The transporter's batteries are changed from below, each on its own carrier. Design that carrier; we need 24 a year. Datum is its centre, with x pointing outboard.

It bolts up against two rails, at y = 505 to 605 mm on each side, with M12 threads at x = -480, 0 and 480, y = ±535. On top stands a 260 kg battery on 4 mm feet, held by M12 x 16 screws at x = -527.5 and 382.5, y = ±420; its body ends at y = ±450. A 3 kg switch takes M6 screws at x = 472.5, y = ±95. A 1.2 kg scanner hangs below on M6 screws at x = 207.5, y = ±70. Its cable, with an M12 plug, must come up at x = 207.5 between the battery and the rail, through a 24 mm grommet.

Steered wheels sweep to y = ±649. A fitter handles the carrier on a low pallet truck, so height matters.

A flat plate is the lowest carrier possible, and with the scanner off it slides on and off a pallet truck without catching. The thread sets its thickness: the battery's M12 screws reach 12 mm past the feet, so 12.7 mm of S355 holds them without nuts underneath. Carrying the battery and its own 127 kg over the 1070 mm between bolt rows, it sees about 17 MPa and sags about 1.5 mm.

It is 1130 mm square with 20 mm corners. That covers the bolt rows with 30 mm to the edge and stays 84 mm from the wheels. Six 13.5 mm clearance holes match the rails. The cable hole is 24 mm, at y = 478, in the free strip between battery and rail. Laser cutting makes the outline and plain holes; the M12 and M6 threads are drilled and tapped through, with their mouths countersunk on the underside. The rim is broken by 0.4 mm for the fitter's hands.

The part in CadQuery (millimetres):

```python
"""Battery tray."""

import cadquery as cq


def grid(dx, dy, x=0.0, y=0.0):
    """The corners of a rectangle about (x, y)."""
    return [(x + i * dx / 2, y + j * dy / 2) for j in (-1, 1) for i in (-1, 1)]


def pair(dx, x=0.0, y=0.0):
    return [(x - dx / 2, y), (x + dx / 2, y)]


CLEARANCE = {3: 3.4, 4: 4.5, 5: 5.5, 6: 6.6, 8: 9, 10: 11, 12: 13.5, 16: 17.5, 20: 22}
EDGE_BREAK = 0.4  # at 45 degrees, on the cut edges that a hand meets
SPINE_FLOOR_X = 300
FLANGE_IN_X = 1445
FOOT = 30
BATTERY = (880, 900, 240), 12, [(-300, -90), (-300, 90), (300, 0), (-300, 0), (300, -90), (-380, -135), (-380, 135), (380, 135)]
ISOLATOR = (160, 90, 220), 6, [(-50, 0), (0, 0), (50, 0)]
SCANNER = (110, 110, 95), 6, []
SCANNER_WAY_D = 24
SIDE_SCANNER_X, TRAY_WAY_Y = 1080, 478  # a scanner under each battery tray watches that side
TRAY_T, TRAY, BATTERY_X, ISOLATOR_X = 12.7, (1130, 1130), 800, 1345
TRAY_BOLTS = [(x, side * 535) for side in (-1, 1) for x in (-480, 0, 480)]
UNDERSIDE = cq.Plane(origin=(0, 0, 0), xDir=(1, 0, 0), normal=(0, 0, -1))


def shifted(points, to):
    return [(x + to[0], y + to[1]) for x, y in points]


def tapped_from_below(plate, holes):
    """Threads (size: points) through a plate, their mouths broken on its underside."""
    for d, points in holes.items():
        plate = (
            plate.copyWorkplane(cq.Workplane(UNDERSIDE))
            .pushPoints([(x, -y) for x, y in points])
            .cskHole(d, d + 2 * EDGE_BREAK, 90)
        )
    return plate


def feet(unit):
    (length, width, _), _, _ = unit
    return grid(length + FOOT, width - 2 * FOOT) if width > 200 else pair(length + FOOT)


CROSS_X = (FLANGE_IN_X + SPINE_FLOOR_X) / 2
TRAY_THREADS = {BATTERY[1]: shifted(feet(BATTERY), (BATTERY_X - CROSS_X, 0)),
                ISOLATOR[1]: [(at - CROSS_X, x) for unit, at in ((ISOLATOR, ISOLATOR_X), (SCANNER, SIDE_SCANNER_X)) for x, _ in feet(unit)]}
TRAY_WAY = (SIDE_SCANNER_X - CROSS_X, TRAY_WAY_Y)

tray = (
    cq.Workplane("XY")
    .rect(*TRAY)
    .extrude(TRAY_T)
    .edges("|Z")
    .fillet(20)
    .faces("|Z")
    .edges()
    .chamfer(EDGE_BREAK)
    .faces(">Z")
    .workplane(origin=(0, 0, 0))
    .pushPoints(TRAY_BOLTS)
    .hole(CLEARANCE[12])
    .pushPoints([TRAY_WAY])
    .hole(SCANNER_WAY_D)
)

result = tapped_from_below(tray, TRAY_THREADS)
```
